- Iron part of a squirrel-cage rotor for a four-pole motor on 50 Hz.
- It turns inside a stator with a 67 mm bore, 64 long, with 24 slots. Bearings and fits can put it 0.1 off centre, and it must never touch.
- Shaft: seat 20.05 mm, 66 long; the core is shrunk on and passes 6.8 N m at the peak.
- An aluminium alloy cage is die-cast through it under pressure. The cage needs about 1,000 mm² of bar section in all, and no metal may escape into the air gap.
- Starting must be smooth, without magnetic locking.

The outside is 66.4 mm, a gap of 0.3 to the stator, which leaves 0.2 at the worst offset. The core is a 64 mm stack of 0.5 mm sheets, stamped and interlocked.

It has 22 slots of 45 mm² each, 990 in all. With 22 against the stator's 24 the teeth never all face each other, and a skew of 15 degrees, one stator slot, smooths the torque further.

The slots taper inward so that the teeth between them keep about 4 mm of width. They are closed at the outside by bridges of 0.45 mm, which hold the cast metal in. The bridges are thin because flux that runs through them is lost to the torque.

After casting, the bore is finished to 20 mm, 0.05 smaller than the seat. The outside is ground with the shaft running on its journals, so it runs true to the bearings.

The model, in CadQuery:

```python
"""Rotor core."""

import cadquery as cq

BORE_R = 33.5
AIR_GAP = 0.3
STACK = 64
SLOTS = 24
ROTOR_R, BARS, SKEW = BORE_R - AIR_GAP, 22, 360 / SLOTS
BAR_OUT, BAR_IN = (30.4, 2.35), (19, 0.75)  # centre and radius of a bar's round ends
SEAT_D = 20


def rotor_bars():
    (r0, a), (r1, b) = BAR_IN, BAR_OUT
    bar = (
        cq.Workplane("XY")
        .moveTo(r1, -b)
        .threePointArc((r1 + b, 0), (r1, b))
        .lineTo(r0, a)
        .threePointArc((r0 - a, 0), (r0, -a))
        .close()
        .twistExtrude(STACK, SKEW, combine=False)
        .val()
    )
    return (
        cq.Workplane("XY")
        .polarArray(0, 0, 360, BARS)
        .eachpoint(lambda loc: bar.moved(loc))
    )


stock = 0

core = (
    cq.Workplane("XY")
    .circle(ROTOR_R + stock)
    .circle(SEAT_D / 2 - stock)
    .extrude(STACK)
    .cut(rotor_bars())
)

result = core
```
